A small camera head turns on a servo whose shaft points down and stands still. This part anchors that shaft's horn to a circuit board. 10,000 a year, used indoors.

Datum: board centre, z = 0 on its top face.
- Board: four 2.4 mm holes at x ±15.75, y ±13.7, for M2 screws with heads 3.5 mm across and 1.3 high.
- Pan axis: x = 4.4, y = 0.
- Horn: a cross 19.6 mm over its arms, which lie along x and y and are 1.5 mm thick. They taper from 5.6 mm wide at the axis to 4 mm at 7.8 mm out, with 2 mm fillets between them. Its flat face is at z = 3.7. Each arm has a 0.9 mm hole 7.9 mm out, for a 1.2 x 4 screw from below. The shaft screw, head 3.8 mm across, also enters from below.
- The servo turns above z = 11.9. Its bosses reach down to z = 7.9 within 9 mm of the axis.
- Torque: 0.15 N m either way.
- The horn should be out of sight.
- Free board area: x up to 22, y within ±22.

The horn must not twist, and its screws are tiny. So ribs 2.2 mm high stand beside the four arms with 0.15 mm of play, and take the torque if the screws slip or bend. At 0.15 N m each arm then presses with 0.15 / (4 x 0.0079) = 4.7 N. The ribs' tops are chamfered to lead the horn in.

I mould it in ABS with a straight pull, as 10,000 a year justifies a mould. The 37 x 33 mm plate is 3 mm high but cored from below to 1.5 mm, with solid bosses at the board screws. Their heads sink into 1.5 mm deep seats.

The floor under the horn is also 1.5 mm. A 4 mm screw therefore passes right through the horn, and its head stays in the hollow, clear of the board. A 5.4 mm hole admits the shaft screw.

A round wall about 1 mm thick hides the horn. It ends at z = 10, 1.9 mm under the turning servo, and its 21 mm bore clears the bosses.

The model, in CadQuery:

```python
"""Base."""

import math
import cadquery as cq

SMALL_CLEAR = 1.4
M2_CLEAR = 2.4
DRAFT = 1
SEAT_PLAY, ROOT_R = 0.15, 0.5
LEAD_IN = 0.5
CROSS_REACH, CROSS_ROOT, CROSS_END, CROSS_HOLE, CROSS_BLEND = 9.8, 2.8, 2, 7.9, 2
BASE_L, BASE_W, BASE_T, BASE_R, BASE_EDGE = 37, 33, 3, 2.5, 0.6
BASE_HOLES_X, BASE_HOLES_Y, BASE_SINK_D, BASE_SEAT = 31.5, 27.4, 3.8, 1.5
BASE_WALL, BASE_BOSS = 1.5, 6.4  # cored from below
PAN_X = 4.4
RING_D, RING_WALL, RING_TOP = 23, 1, 10
RING_FLOOR, RING_HOLE = 3.7, 5.4
CROSS_RIB_T, CROSS_RIB_H = 1, 2.2
BASE_HOLES = [(i * BASE_HOLES_X / 2, j * BASE_HOLES_Y / 2) for i in (-1, 1) for j in (-1, 1)]


def tan(angle):
    return math.tan(math.radians(angle))


def cross_outline(grow, reach):
    """Four tapered arms with blended corners, `grow` wider all round than the cross horn's."""
    root, slope = CROSS_ROOT + grow, (CROSS_ROOT - CROSS_END) / (CROSS_REACH - CROSS_END)
    corner, half = root / (1 + slope), root - slope * reach
    quarter = [(reach, -half), (reach, half), (corner, corner)]
    turns = [(1, 0), (0, 1), (-1, 0), (0, -1)]
    points = [(x * c - y * s, x * s + y * c) for c, s in turns for x, y in quarter]
    inner = cq.selectors.BoxSelector((-reach / 2, -reach / 2, -1), (reach / 2, reach / 2, 1))
    return cq.Sketch().polygon(points + points[:1]).vertices(inner).fillet(CROSS_BLEND - grow).reset()


def base_hollow():
    """The base's cored underside, with room for the horn screws' heads"""
    depth = BASE_T - BASE_WALL
    bosses = (
        cq.Workplane("XY")
        .rarray(BASE_HOLES_X + 2 * BASE_WALL, BASE_HOLES_Y + 2 * BASE_WALL, 2, 2)
        .rect(BASE_BOSS + 2 * BASE_WALL, BASE_BOSS + 2 * BASE_WALL)
        .extrude(depth)
        .edges("|Z")
        .fillet(BASE_BOSS / 2)
    )
    ring = cq.Workplane("XY", origin=(PAN_X, 0, 0)).circle(RING_D / 2 + 0.1).extrude(depth)
    pan = (
        cq.Workplane("XY", origin=(PAN_X, 0, 0))
        .circle(RING_D / 2 - RING_WALL)
        .extrude(RING_FLOOR - BASE_WALL, taper=DRAFT)
    )
    return (
        cq.Workplane("XY")
        .rect(BASE_L - 2 * BASE_WALL, BASE_W - 2 * BASE_WALL)
        .extrude(depth)
        .cut(bosses)
        .cut(ring)
        .union(pan)
    )


def cross_ribs():
    """The ribs that key the cross horn, chamfered to lead it in; they stand on z = 0 about the pan axis."""
    seat = cross_outline(SEAT_PLAY, RING_D / 2)
    flared = cross_outline(SEAT_PLAY + LEAD_IN, RING_D / 2)
    lead_in = (
        cq.Workplane("XY")
        .placeSketch(
            seat.moved(cq.Location(cq.Vector(0, 0, CROSS_RIB_H - LEAD_IN))),
            flared.moved(cq.Location(cq.Vector(0, 0, CROSS_RIB_H))),
        )
        .loft(ruled=True)
    )
    return (
        cq.Workplane("XY")
        .placeSketch(cross_outline(SEAT_PLAY + CROSS_RIB_T, RING_D / 2))
        .extrude(CROSS_RIB_H)
        .cut(cq.Workplane("XY").placeSketch(seat).extrude(CROSS_RIB_H))
        .intersect(cq.Workplane("XY").circle((RING_D - RING_WALL) / 2).extrude(CROSS_RIB_H))
        .cut(lead_in)
    )


bore = RING_D / 2 - RING_WALL
base = (
    cq.Workplane("XY")
    .placeSketch(cq.Sketch().rect(BASE_L, BASE_W).vertices().fillet(BASE_R).reset())
    .extrude(BASE_T, taper=DRAFT)
    .faces(">Z")
    .edges()
    .fillet(BASE_EDGE)
)
# round wall that hides the horn
wall = cq.Solid.makeCone(
    RING_D / 2 + (RING_TOP - BASE_T) * tan(DRAFT), RING_D / 2, RING_TOP - BASE_T, cq.Vector(PAN_X, 0, BASE_T)
)
base = (
    base.union(cq.Workplane(obj=wall))
    .edges(cq.selectors.NearestToPointSelector((PAN_X, 0, BASE_T)))
    .fillet(ROOT_R)
)
inside = cq.Solid.makeCone(
    bore - (RING_TOP - RING_FLOOR) * tan(DRAFT), bore, RING_TOP - RING_FLOOR, cq.Vector(PAN_X, 0, RING_FLOOR)
)
base = (
    base.cut(cq.Workplane(obj=inside))
    .union(cross_ribs().translate((PAN_X, 0, RING_FLOOR)))
    .cut(base_hollow())
)
base = (
    base.copyWorkplane(cq.Workplane("XY", origin=(PAN_X, 0, RING_FLOOR)))
    .pushPoints([(0, 0)])
    .hole(RING_HOLE, RING_FLOOR)
    .polarArray(CROSS_HOLE, 0, 360, 4)
    .hole(SMALL_CLEAR, RING_FLOOR)
)
base = (
    base.copyWorkplane(cq.Workplane("XY", origin=(0, 0, BASE_T)))
    .pushPoints(BASE_HOLES)
    .cboreHole(M2_CLEAR, BASE_SINK_D, BASE_T - BASE_SEAT)
)

result = base
```
